Three AAA cells (10.5 x 44.5 mm), wired in series, power a classroom robot car; this part holds them on top, where pupils change them by hand. Take its middle as datum. It stands on two M3 posts, 11.8 mm ahead of and behind the middle, and on two rests 1.3 mm thick and 12 mm long, 25.6 mm to the left and right and centred 2.3 mm behind the middle, level with the posts.

The wheels leave 30 mm free to each side, and a speaker on the card in front begins 19.4 mm ahead. Each cell end meets a contact clinched by a 2.4 mm eyelet, whose 3.8 mm head stands 1.1 mm off the wall. The springs have coils of 6.6 mm, need 4 mm beside the longest cell, and two run on to the next cell, 11.8 mm away. Two leads, 1.3 mm thick, go down through the floor: plus from a 4 mm solder tag at the left rear, minus from the spring at the right front. A thumb presses with 40 N, a leaning hand with 50 N. 50,000 a year.

Cells that snap in hundreds of times need walls that flex without cracking, so I mould the holder in PP. Three bays at 11.8 mm pitch lie side by side, 49.6 mm long inside: 44.5 for the cell, 1.1 for the eyelet and 4 for the spring. Outside it is 52.8 mm long, about 36.8 mm wide at the foot and 13 mm high.

Four lips curl over the outer cells, and a cell springs them by about 0.65 mm. Slits at their ends free them, and a notch between them lets a finger in. The middle cell relies on its spring.

The 1.6 mm end walls stand on the side rests, so a thumb near the end does not bend the floor. Countersunk screws through two solid pads hold it to the posts, with their heads below the cells.

Dividers are notched for the spring links. Ramps guide each cell's pip over the eyelet head. Blades through the floor form the undersides of lips and ramps; two slides form the eyelet holes.

The part in FreeCAD (millimetres):

```python
"""Battery holder. The origin lies under its middle, level with the tops of the posts; the car looks along -y."""

import FreeCAD as App
import Part
from FreeCAD import Vector
from math import atan, cos, degrees, radians, sin, tan

DRAFT = 1
SLOPE = tan(radians(DRAFT))
SHUT_OFF = 3  # the draft where one half of a mould shuts on the other
SHUT_SLOPE = tan(radians(SHUT_OFF))
SIDES = (1, -1)  # left, then right along x; rear, then front along y
M3_HOLE = 3.2
HOLDER_L, HOLDER_H, END_WALL, SIDE_WALL, HOLDER_CORNER = 52.8, 13, 1.6, 1.2, 3
BAY_PITCH, BAY_R, FLOOR_TOP, FLOOR_T, FLOOR_PAD_D = 11.8, 5.3, 2, 1.3, 7.5
LIP_ANGLE, LIP_TOP, LIP_FROM, LIP_TO, NOTCH_Z, NOTCH_HALF, NOTCH_R = 32, (4.6, 5.1), 9.5, 22.6, 8, 7.6, 1.5
DIVIDER_T, DIVIDER_LOW, DIVIDER_HIGH, DIVIDER_FLAT, DIVIDER_GAP, LINK_GAP = 1, 4, 11, 14, 5.2, 2.1
EYELET_SEAT_D, EYELET_SEAT_DEPTH, LEAD_HOLE_D, LEAD_HOLE_X = 7, 0.5, 1.8, 23.65
SUNK_HEAD_D = 5.5
HEAD_SINK = 0.1
HOLDER_HALF = BAY_PITCH + BAY_R + SIDE_WALL
BAY_END = HOLDER_L / 2 - END_WALL
CELL_Z = FLOOR_TOP + BAY_R
EYELET_D = 2.4
EYELET_HEAD_D = 3.8
EYELET_HEAD_H = 0.6
WIRE_D = 0.5
EYE_R = 1.5
LEAD_HOLES = [(LEAD_HOLE_X, BAY_PITCH), (-LEAD_HOLE_X, EYE_R / 2 - BAY_PITCH)]  # under the plus tag and the minus spring's tail
LINK_ENDS, MINUS_END, PLUS_END = ((-1, 1), (1, 0)), (-1, -1), (1, 1)
PLUS_EYELETS = [(-side, bay) for side, bay in (*LINK_ENDS, MINUS_END)]
RAMP_W, RAMP_H = 1.6, WIRE_D + EYELET_HEAD_H + 0.05  # leads a cell's pip over the plus eyelet's head
RAMP_Z = CELL_Z + EYELET_HEAD_D / 2 + 0.15
NEST_T, COIL_NEST, TAG_NEST = 1, (3.4, 2.4, 2.6), (2.05, 1.9, 1)  # two ribs under a coil or the tag: (radius, offset, depth)


def polar(r, angle):
    return r * cos(radians(angle)), r * sin(radians(angle))


def along(points, half):
    """A prism along x, from -half to half, with a profile of (y, z) points."""
    wire = Part.makePolygon([Vector(-half, y, z) for y, z in points + points[:1]])
    return Part.Face(wire).extrude(Vector(2 * half, 0, 0))


def across(points, half):
    """A prism along y, from -half to half, with a profile of (x, z) points."""
    wire = Part.makePolygon([Vector(x, -half, z) for x, z in points + points[:1]])
    return Part.Face(wire).extrude(Vector(0, 2 * half, 0))


def frustum(low, high):
    """A block between two level rectangles, each given as (centre x, centre y, z, length, width)."""
    (x1, y1, z1, l1, w1), (x2, y2, z2, l2, w2) = low, high
    # A wedge tapers along y, so it is made lying down
    wedge = Part.makeWedge(x1 - l1 / 2, z1, -y1 - w1 / 2, -y2 - w2 / 2, x2 - l2 / 2,
                           x1 + l1 / 2, z2, -y1 + w1 / 2, -y2 + w2 / 2, x2 + l2 / 2)
    return wedge.rotated(Vector(0, 0, 0), Vector(1, 0, 0), 90)


def bay_point(angle):
    """A point on the round of the outer bay, in the plane x = 0."""
    y, z = polar(BAY_R, angle)
    return Vector(0, BAY_PITCH + y, CELL_Z + z)


def bay_arc():
    return Part.Arc(bay_point(0), bay_point(LIP_ANGLE / 2), bay_point(LIP_ANGLE)).toShape()


def lip_outline():
    """The lip that curls over an outer cell, seen along the cell. The thickest cell springs it by 0.65."""
    base = Vector(0, HOLDER_HALF, CELL_Z)
    top = Vector(0, BAY_PITCH + LIP_TOP[0], CELL_Z + LIP_TOP[1])
    # The outer arc leaves the side wall upright
    dy, dz = base.y - top.y, top.z - base.z
    r = (dy**2 + dz**2) / (2 * dy)
    y, z = polar(r, degrees(atan(dy / dz)))
    middle = Vector(0, HOLDER_HALF - r + y, CELL_Z + z)
    return Part.Face(Part.Wire([
        bay_arc(),
        Part.LineSegment(bay_point(LIP_ANGLE), top).toShape(),
        Part.Arc(top, middle, base).toShape(),
        Part.LineSegment(base, bay_point(0)).toShape(),
    ]))


def lip_cores():
    """The room under the four lips, open through the floor."""
    tip = polar(BAY_R, LIP_ANGLE)
    spread = (CELL_Z + tip[1]) * SHUT_SLOPE
    start, end = NOTCH_HALF - 1 - spread, LIP_TO + 0.05 + spread
    rest = Part.makePolygon([
        bay_point(LIP_ANGLE),
        Vector(0, BAY_PITCH + tip[0] - spread, 0),
        Vector(0, BAY_PITCH + BAY_R + 0.1, 0),
        bay_point(0),
    ])
    core = Part.Face(Part.Wire([bay_arc()] + rest.Edges)).extrude(Vector(HOLDER_L / 2, 0, 0))
    shift = HOLDER_H * SHUT_SLOPE
    core = core.common(across([(start, 0), (end, 0), (end - shift, HOLDER_H), (start + shift, HOLDER_H)], HOLDER_L))
    cores = [core, core.mirror(Vector(0, 0, 0), Vector(0, 1, 0))]
    return cores + [c.mirror(Vector(0, 0, 0), Vector(1, 0, 0)) for c in cores]


def ramp_cores():
    """The room under the three ramps, open through the floor."""
    tip_w = 1.05 * RAMP_W
    cores = []
    for side, bay in PLUS_EYELETS:
        sections = []
        for z, proud, sunk, width in ((0, 2 * RAMP_H, 0.15, tip_w + 2 * RAMP_Z * SHUT_SLOPE), (RAMP_Z, RAMP_H + 0.3, 0.05, tip_w)):
            sections.append((side * (BAY_END + (sunk - proud) / 2), bay * BAY_PITCH, z, proud + sunk, width))
        cores.append(frustum(*sections))
    return cores


inner, lean, skirt = BAY_PITCH + BAY_R, SLOPE / 1.5, FLOOR_TOP - FLOOR_T
eyelets = [(k * BAY_PITCH, CELL_Z) for k in (-1, 0, 1)]

# A tray, as high as the end walls
low, high = HOLDER_HALF + CELL_Z * lean, HOLDER_HALF - (HOLDER_H - CELL_Z) * lean
holder = along([(-low, 0), (low, 0), (high, HOLDER_H), (-high, HOLDER_H)], HOLDER_L / 2)
corners = [e for e in holder.Edges if e.CenterOfMass.z > HOLDER_H - 0.01 and e.Length > HOLDER_L - 0.01]
holder = holder.makeFillet(HOLDER_CORNER, corners)
length = 2 * (BAY_END - (CELL_Z - FLOOR_TOP) * lean)
width = 2 * (inner - (CELL_Z - FLOOR_TOP) * lean)
growth = 2 * HOLDER_H * lean
holder = holder.cut(frustum((0, 0, FLOOR_TOP, length, width),
                            (0, 0, FLOOR_TOP + HOLDER_H, length + growth, width + growth)))
low, high = BAY_END - HOLDER_H * lean, BAY_END
holder = holder.cut(across([(-low, CELL_Z), (low, CELL_Z), (high, CELL_Z + HOLDER_H), (-high, CELL_Z + HOLDER_H)], HOLDER_L))
holder = holder.removeSplitter()

# Side walls: two lips each, a finger notch between them and a slit at each end
notch = across([(-NOTCH_HALF, NOTCH_Z), (NOTCH_HALF, NOTCH_Z), (LIP_FROM + 0.5, HOLDER_H), (-LIP_FROM - 0.5, HOLDER_H)], HOLDER_L)
notch = notch.makeFillet(NOTCH_R, [e for e in notch.Edges if e.CenterOfMass.z < NOTCH_Z + 0.01 and e.Length > HOLDER_L])
lip = lip_outline().translated(Vector(-LIP_TO, 0, 0)).extrude(Vector(2 * LIP_TO, 0, 0)).cut(notch)
holder = holder.fuse([lip, lip.mirror(Vector(0, 0, 0), Vector(0, 1, 0))]).removeSplitter()

# Dividers, open in the middle; each has a notch at one end wall, in which a spring's link lies
gap_high = DIVIDER_GAP / 2
gap_low = gap_high - DIVIDER_LOW * tan(radians(2 * DRAFT))
gap = across([(-gap_low, FLOOR_TOP), (gap_low, FLOOR_TOP), (gap_high, FLOOR_TOP + DIVIDER_LOW), (-gap_high, FLOOR_TOP + DIVIDER_LOW)], HOLDER_L)
for s in SIDES:
    y, low, high = s * BAY_PITCH / 2, DIVIDER_T / 2 + HOLDER_H * lean, DIVIDER_T / 2
    divider = along([(y - low, FLOOR_TOP), (y + low, FLOOR_TOP), (y + high, FLOOR_TOP + HOLDER_H), (y - high, FLOOR_TOP + HOLDER_H)], HOLDER_L / 2)
    slant, sill = (DIVIDER_HIGH - DIVIDER_LOW) / (BAY_END - DIVIDER_FLAT), CELL_Z - s * EYE_R - WIRE_D / 2 - 0.05
    outline = across([(-s * (BAY_END + 0.2), FLOOR_TOP), (-s * (BAY_END + 0.2), sill), (-s * (BAY_END - LINK_GAP + 0.2), sill), (-s * (BAY_END - LINK_GAP), DIVIDER_HIGH - LINK_GAP * slant),
                      (-s * DIVIDER_FLAT, DIVIDER_LOW), (s * DIVIDER_FLAT, DIVIDER_LOW), (s * (BAY_END + 0.2), DIVIDER_HIGH), (s * (BAY_END + 0.2), FLOOR_TOP)], HOLDER_L)
    holder = holder.fuse(divider.common(outline).cut(gap)).removeSplitter()

# Nests hold the coils and the tag in line with their holes until they are clinched
nests = []
for (side, bay), (radius, offset, depth) in (*((end, COIL_NEST) for end in (*LINK_ENDS, MINUS_END)), (PLUS_END, TAG_NEST)):
    coil = Part.makeCylinder(radius, HOLDER_L, Vector(-HOLDER_L / 2, bay * BAY_PITCH, CELL_Z), Vector(1, 0, 0))
    height = CELL_Z - FLOOR_TOP - 0.65 * radius
    shrink = 2 * height * lean
    for e in SIDES:
        x, y = side * (BAY_END + (END_WALL / 2 - depth) / 2), bay * BAY_PITCH + e * offset
        rib = frustum((x, y, FLOOR_TOP, depth + END_WALL / 2, NEST_T),
                      (x, y, FLOOR_TOP + height, depth + END_WALL / 2 - shrink, NEST_T - shrink))
        nests.append(rib.cut(coil))
holder = holder.fuse(nests).removeSplitter()

# A ramp over each plus eyelet
ramps = []
for side, bay in PLUS_EYELETS:
    sections = []
    for z, proud, width in ((RAMP_Z, RAMP_H, RAMP_W), (HOLDER_H, -0.1, 0.9 * RAMP_W)):
        sections.append((side * (BAY_END + (END_WALL / 2 - proud) / 2), bay * BAY_PITCH, z, proud + END_WALL / 2, width))
    ramps.append(frustum(*sections))
holder = holder.fuse(ramps).removeSplitter()

# The floor: hollow underneath but for two pads, with a window under each lip and ramp
hollow = Part.makeBox(2 * BAY_END, 2 * inner, skirt, Vector(-BAY_END, -inner, 0))
hollow = hollow.cut([Part.makeCylinder(FLOOR_PAD_D / 2, skirt, Vector(0, s * BAY_PITCH, 0)) for s in SIDES])
holder = holder.cut(hollow)
holder = holder.cut(lip_cores())
holder = holder.cut(ramp_cores())
sink_r = SUNK_HEAD_D / 2 + 0.3 + HEAD_SINK
for s in SIDES:
    holder = holder.cut(Part.makeCylinder(M3_HOLE / 2, FLOOR_TOP, Vector(0, s * BAY_PITCH, 0)))
    holder = holder.cut(Part.makeCone(0, sink_r, sink_r, Vector(0, s * BAY_PITCH, FLOOR_TOP - sink_r)))
# the plus lead leaves by its ramp's window
holder = holder.cut(Part.makeCylinder(LEAD_HOLE_D / 2, FLOOR_TOP, Vector(*LEAD_HOLES[1], 0)))

# Holes and seats of the six eyelets
for s in SIDES:
    for y, z in eyelets:
        outside, inwards = Vector(s * HOLDER_L / 2, y, z), Vector(-s, 0, 0)
        holder = holder.cut(Part.makeCylinder(EYELET_SEAT_D / 2, EYELET_SEAT_DEPTH, outside, inwards))
        holder = holder.cut(Part.makeCylinder(EYELET_D / 2 + 0.05, END_WALL + 0.2, outside, inwards))

result = holder.removeSplitter()
Part.show(result)
```
